- Purpose: hold a safety laser scanner level in the nose of a driverless tugger, and let it be aimed.
- Datum: centre plane x = 0, end wall y = 0 with the front at −y, z from the floor.
- Scanner: 0.7 kg, 102 wide × 104 deep, base at z = 100, centre at y = −159. Four M5 screws from below on 70 (x) × 60 (y).
- Three supports with M6 threads on top screw up and down for levelling: (86, −163), (−86, −200), (−86, −125). Their tops stand at z = 97.
- Aim must be adjustable by about half a degree each way.
- It comes out forwards, through an opening 212 wide, once the front cover is off. That cover's inner face is at y = −226.
- Vibration from floor joints; dust.
- 240 a year.

The supports' tops and the scanner's base are 3 mm apart, so the floor of the cradle is 3 mm sheet. I laser-cut it from S235 and fold up both sides to a U.

The folded sides are 27 mm high overall and run along the rear 72 mm. They stiffen the rear of the floor, where two of the three supports stand. Over the sides it measures 206 mm, which leaves 3 mm each way in the opening. The floor runs on to y = −225, just behind the cover.

The scanner has 5.5 mm holes. The three support holes are 7.5 mm for M6 screws: 0.75 mm of play at each of two supports 172 mm apart turns the cradle 1.5 / 172, or half a degree. Height and tilt come from the supports, so the sheet needs no slots or shims.

The part in build123d (millimetres):

```python
"""Scanner cradle."""

from build123d import *

Z = Vector(0, 0, 1)
BOTH = (-1, 1)


def seats(points, way):
    """Places of screws or holes whose heads look along way."""
    return [Plane(origin=p, z_dir=way).location for p in points]


def corners(dx, dy, z, x=0, y=0):
    return [(x + i * dx / 2, y + j * dy / 2, z) for i in BOTH for j in BOTH]


def within(frames, places):
    return [frame * place for frame in frames for place in places]


SHEET_T = 3
CLEAR = {3: 3.4, 4: 4.5, 5: 5.5, 6: 6.6, 8: 9, 10: 11}  # ISO 273 medium
FLOOR_Z = 30  # top of the floor plate
NOSE_L = 228
SKIRT_TOP = 124
SCANNER = Pos(0, -159, 100)
SCANNER_SCREWS = seats(corners(70, 60, -SHEET_T), -Z)
CRADLE_FEET = [Pos(x, y, FLOOR_Z) for x, y in ((86, -163), (-86, -200), (-86, -125))]
CRADLE_SCREWS = within(CRADLE_FEET, [Pos(0, 0, SCANNER.position.Z - FLOOR_Z)])


def front(y):
    """Sketch plane in x and z; it extrudes toward -y."""
    return Plane.XZ.offset(-y)


def upward(face):
    return face if face.normal_at().Z > 0 else -face


def bent(points, t, r=None):
    """Section of bent sheet: points are the corners of one face, and the metal lies to their left."""
    r, p = r or t, [Vector(*q) for q in points]
    ways = [(b - a).normalized() for a, b in zip(p, p[1:])]
    lefts = [Vector(-w.Y, w.X) for w in ways]
    edges = [Edge.make_line(p[k], p[k] + lefts[k] * t) for k in (0, -1)]
    for depth in (0, t):
        last = p[0] + lefts[0] * depth
        for corner, m, n in zip(p[1:], lefts, lefts[1:]):
            radius = r + t if m.cross(n).Z > 0 else -r
            centre = corner + (m + n) * (radius / (1 + m.dot(n)))
            arc = [centre - k * (radius - depth) for k in (m, (m + n).normalized(), n)]
            edges += [Edge.make_line(last, arc[0]), Edge.make_three_point_arc(*arc)]
            last = arc[2]
        edges.append(Edge.make_line(last, p[-1] + lefts[-1] * depth))
    return upward(Face(Wire.combine(edges)[0]))


def block(x, y, z, mode=Mode.ADD):
    """A box between two values of x, of y and of z."""
    with Locations(tuple((a + b) / 2 for a, b in (x, y, z))):
        Box(*(abs(b - a) for a, b in (x, y, z)), mode=mode)


def holes(places, d, depth):
    with Locations(*places):
        Hole(d / 2, depth)


def span(half):
    return -half, half


low, well = SCANNER.position.Z - SHEET_T, 103
with BuildPart() as cradle:
    extrude(front(-100) * bent([(-well, SKIRT_TOP), (-well, low), (well, low), (well, SKIRT_TOP)], SHEET_T), amount=72)
    block(span(well - 2 * SHEET_T), (SHEET_T - NOSE_L, -150), (low, low + SHEET_T))
    holes(within([SCANNER], SCANNER_SCREWS), CLEAR[5], 5)
    holes(CRADLE_SCREWS, 7.5, 5)  # wide enough to aim the scanner

result = cradle.part
```
